This part carries a servo motor on its machine and holds the shaft's front bearing. Depths run from the mounting face into the motor.

- Machine: 60 mm square flange, pilot 50 h7 standing 3 mm forward, four M5 on a 70 mm circle at 45°.
- Bearing: 15 x 35 x 11, front face at depth 0. A flat retainer, 48 mm across, must clamp its outer ring with four M2.5 screws on a 41 mm circle at 45°; its 2.2 mm peg, 1 mm high, sits at (20.5, 0).
- Ahead of the bearing: a circlip 1 mm thick whose lugs sweep 21.5 mm, then the 15 mm journal.
- Frame: starts at depth 9, bore 55, corners recessed for the M5 heads. Four M3 tie screws on a 62 mm circle, first at 60°, reach depth 3.5. A 2 mm dowel at (-27.9, -11.7) stands out 3 mm. The joint takes a 1 mm O-ring.

Loads: 323 N across the bearing, up to 138 N axially (98 N from the shaft, 40 N of preload), 3.8 N m. Hose water outside. 100,000 a year.

At 100,000 a year a die pays, so I cast it in A380 and turn only what must fit. The casting carries about 0.5 mm of stock on those faces.

The flange is 7 mm thick. Behind it a step with the frame's outline runs to depth 9, where a spigot enters the 55 mm bore. The groove leaves 0.78 mm for the 1 mm O-ring, a 22% squeeze.

The bearing seat is 10.75 mm deep, so the ring stands 0.25 mm proud and the retainer presses on it, not on the hub. In front, a 3 mm wide shoulder takes the preload and any pull on the shaft, 138 N together. A push into the motor goes to the retainer instead, less the preload: 98 - 40 = 58 N. A pocket 29 mm across and 1.5 mm deep clears the circlip, and a 1.5 mm wall with a 17 mm hole closes the pilot to within 1 mm of the journal. That gap is not sealed, so the machine must keep hose water away from the shaft's end.

Between hub and spigot the metal is cored out to a 7 mm floor, counting the pilot, which matches the flange. Five bosses bridge the ring for the retainer's screws and peg. The M3 holes lie outside the O-ring, so they can run through without leaking.

The part in CadQuery (millimetres):

```python
"""Front bracket."""

import math
import cadquery as cq

SIDE = 60
HALF = SIDE / 2
FLANGE_T = 7
FLANGE_CORNER = 3.5
PILOT_D = 50
PILOT_H = 3
MOUNT_CIRCLE = 70
MOUNT_HOLE = 5.8
SHAFT_HOLE = 17
FLAT = 20  # half the width of each side, between the corner recesses
FACET = 22.4  # where a recess's wall meets its diagonal floor
FRAME_FRONT = 9
SCREW_CIRCLE = 62
TIE_ANGLE = 60  # first of four tie screws
COVER_ANGLE = 30  # first of four cored pockets that even out the walls
LEAD_IN = 0.4
CAST_DRAFT = 2
CAST_FILLET = 0.8
STOCK = 0.5  # left on the castings for turning
DOWEL_HOLE = 2.15  # in the brackets, which their spigots centre
DOWEL_AT = (-27.9, -11.7)
DOWEL_L = 8
DOWEL_IN = 5
FRONT_SPIGOT = 55
SPIGOT_PLAY = 0.04
SPIGOT_L = 3
GLAND_DEPTH = 0.78
GLAND_W = 1.4
GLAND_LAND = 0.6  # between the bracket's face and the groove
FRONT_BEARING = (15, 35, 11)
SEAT_FIT = 0.01  # H7
RETAINER = (48, 29, 2)  # outside, bore, thickness
RETAINER_CIRCLE = 41
RETAINER_PINCH = 0.25  # the outer ring stands this proud of the hub: 0.08 with the narrowest ring (10.88) in the deepest seat
RETAINER_PEG_HOLE = (2.5, 1.5)
RETAINER_THREAD = (4.8, 5.6)  # depth of thread and drill
FRONT_HUB_R = 21
FRONT_SHOULDER_R = 14.5
FRONT_WALL = 1.5
FRONT_FLOOR = 4


def polar(radius, angle):
    return radius * math.cos(math.radians(angle)), radius * math.sin(math.radians(angle))


def turn(point, angle):
    (x, y), (c, s) = point, polar(1, angle)
    return x * c - y * s, x * s + y * c


def level(z):
    return cq.Workplane("XY", origin=(0, 0, z))


def four(radius, first):
    return [polar(radius, first + 90 * k) for k in range(4)]


MOUNT_POINTS = four(MOUNT_CIRCLE / 2, 45)
TIE_POINTS = four(SCREW_CIRCLE / 2, TIE_ANGLE)
COVER_POINTS = four(SCREW_CIRCLE / 2, COVER_ANGLE)
RETAINER_POINTS = four(RETAINER_CIRCLE / 2, 45)
RETAINER_PEG_AT = (RETAINER_CIRCLE / 2, 0)


def rounded(corners):
    """A polygon through (x, y) or (x, y, fillet radius)."""
    outline = cq.Wire.makePolygon([cq.Vector(*c[:2]) for c in corners], close=True)
    sketch = cq.Sketch().face(outline)
    for x, y, *radius in corners:
        if radius and radius[0]:
            sketch = sketch.vertices(cq.selectors.NearestToPointSelector((x, y, 0))).fillet(radius[0]).reset()
    return sketch


def section(corners):
    """Half a section through the z axis, as (radius, z)."""
    return cq.Workplane("XZ").placeSketch(rounded(corners))


def eightfold(octant):
    """The corners of a square-symmetric outline, from those between 0 and 45 degrees."""
    quarter = octant + [(y, x, r) for x, y, r in reversed(octant) if x != y]
    return [(*turn((x, y), 90 * k), r) for k in range(4) for x, y, r in quarter]


BODY_CORNERS = eightfold([(HALF, FLAT, 0.6), (FACET, FLAT, 1)])


def gland(spigot, face, way):
    """A spigot's outside with its O-ring groove and lead-in, from the face to the tip."""
    r, floor = (spigot - SPIGOT_PLAY) / 2, spigot / 2 - GLAND_DEPTH
    steps = [(r, 0), (r, GLAND_LAND), (floor, GLAND_LAND), (floor, GLAND_LAND + GLAND_W), (r, GLAND_LAND + GLAND_W), (r, SPIGOT_L - LEAD_IN),
             (r - LEAD_IN, SPIGOT_L)]
    return [(radius, face + way * along) for radius, along in steps]


FRONT_SEAT_R = (FRONT_BEARING[1] + SEAT_FIT) / 2
FRONT_SPIGOT_END = FRAME_FRONT + SPIGOT_L
FRONT_HUB_END = FRONT_BEARING[2] - RETAINER_PINCH
DOWEL_DEPTH = DOWEL_L - DOWEL_IN + 0.6  # in the front bracket


def front_casting():
    """The front bracket as it leaves the die, which parts at the back of the flange."""
    pilot, spigot, seat = PILOT_D / 2 + STOCK, FRONT_SPIGOT / 2 + STOCK, FRONT_SEAT_R
    face, hub, clip_room = FRAME_FRONT + STOCK, FRONT_HUB_END + STOCK, FRONT_WALL - PILOT_H + STOCK
    flange = cq.Sketch().rect(SIDE, SIDE).vertices().fillet(FLANGE_CORNER).reset()
    casting = cq.Workplane("YX", origin=(0, 0, FLANGE_T)).placeSketch(flange).extrude(FLANGE_T + STOCK, taper=CAST_DRAFT)
    casting = casting.union(level(FLANGE_T).placeSketch(rounded(BODY_CORNERS)).extrude(face - FLANGE_T, taper=CAST_DRAFT))
    casting = casting.union(section([(0, -PILOT_H), (pilot - 0.2, -PILOT_H), (pilot, -STOCK, CAST_FILLET), (pilot + 1, -STOCK), (pilot + 1, 0),
                                     (0, 0)]).revolve())
    casting = casting.union(section([(0, FRAME_FRONT), (spigot + 1, FRAME_FRONT), (spigot + 1, face), (spigot, face, CAST_FILLET),
                                     (spigot - 0.2, FRONT_SPIGOT_END), (0, FRONT_SPIGOT_END)]).revolve())
    # Cored ring between hub and spigot, with three ribs and five bosses for the retainer's screws and peg
    casting = casting.cut(section([(0, hub), (FRONT_HUB_R, hub), (FRONT_HUB_R + 0.5, FRONT_FLOOR, 0.9), (24.8, FRONT_FLOOR, 0.9),
                                   (25.3, FRONT_SPIGOT_END), (0, FRONT_SPIGOT_END)]).revolve())
    for angles, width, top in (((90, 180, 270), 2.6, FRONT_FLOOR + 4), ((0, 45, 135, 225, 315), 6, hub)):
        block = (
            cq.Workplane("XY", origin=(FRONT_HUB_R + 2, 0, FRONT_FLOOR - 0.5))
            .rect(6, width)
            .extrude(top - FRONT_FLOOR + 0.5, taper=4)
        )
        for a in angles:
            casting = casting.union(block.rotate((0, 0, 0), (0, 0, 1), a))
    # Cored bearing seat and shaft hole
    casting = casting.cut(section([(0, -PILOT_H), (SHAFT_HOLE / 2 - STOCK - 0.1, -PILOT_H), (SHAFT_HOLE / 2 - STOCK + 0.1, clip_room),
                                   (FRONT_SHOULDER_R - STOCK - 0.1, clip_room, CAST_FILLET),
                                   (FRONT_SHOULDER_R - STOCK + 0.1, STOCK), (seat - 0.85, STOCK, CAST_FILLET), (seat - 0.25, hub),
                                   (0, hub)]).revolve())
    # Cored mounting holes, and pockets that even out the walls
    for x, y in MOUNT_POINTS:
        casting = casting.cut(cq.Workplane(obj=cq.Solid.makeCone(
            MOUNT_HOLE / 2 - 0.75, MOUNT_HOLE / 2 - 0.25, FLANGE_T + STOCK, cq.Vector(x, y, -STOCK))))
    for x, y in COVER_POINTS:
        casting = casting.cut(cq.Workplane(obj=cq.Solid.makeCone(1.25, 1.65, 6, cq.Vector(x, y, face - 6))))
    return casting


def front_bore():
    """The turned inside of the front bracket, from the spigot's end to the pilot's face."""
    room, seat, clip_room = RETAINER[0] / 2 + 0.6, FRONT_SEAT_R, FRONT_WALL - PILOT_H
    return [(room, FRONT_SPIGOT_END), (room, FRONT_HUB_END), (seat + LEAD_IN, FRONT_HUB_END), (seat, FRONT_HUB_END - LEAD_IN), (seat, 0),
            (FRONT_SHOULDER_R, 0), (FRONT_SHOULDER_R, clip_room), (SHAFT_HOLE / 2, clip_room), (SHAFT_HOLE / 2, -PILOT_H)]


pilot = PILOT_D / 2
bracket = front_casting()
# Mounting face and pilot
bracket = bracket.cut(section([(pilot - LEAD_IN, -PILOT_H), (SIDE, -PILOT_H), (SIDE, 0), (pilot, 0), (pilot, LEAD_IN - PILOT_H)]).revolve())
# Frame's seat, spigot and bearing seat
bracket = bracket.cut(section([(SIDE, FRAME_FRONT), *gland(FRONT_SPIGOT, FRAME_FRONT, 1), (SIDE, FRONT_SPIGOT_END)]).revolve())
bracket = bracket.cut(section([(0, FRONT_SPIGOT_END), *front_bore(), (0, -PILOT_H)]).revolve())
bracket = bracket.copyWorkplane(level(FRAME_FRONT)).pushPoints(MOUNT_POINTS).hole(MOUNT_HOLE)
bracket = bracket.copyWorkplane(level(FRAME_FRONT)).pushPoints(TIE_POINTS).cskHole(3, 3 + LEAD_IN, 90)  # M3
bracket = bracket.copyWorkplane(level(FRAME_FRONT)).pushPoints([DOWEL_AT]).hole(DOWEL_HOLE, DOWEL_DEPTH)
bracket = bracket.copyWorkplane(level(FRONT_HUB_END)).pushPoints([RETAINER_PEG_AT]).hole(*RETAINER_PEG_HOLE)
bracket = bracket.copyWorkplane(level(FRONT_HUB_END)).pushPoints(RETAINER_POINTS).hole(2.5, RETAINER_THREAD[0])  # M2.5, blind
bracket = bracket.copyWorkplane(level(FRONT_HUB_END)).pushPoints(RETAINER_POINTS).hole(2.05, RETAINER_THREAD[1])

result = bracket
```
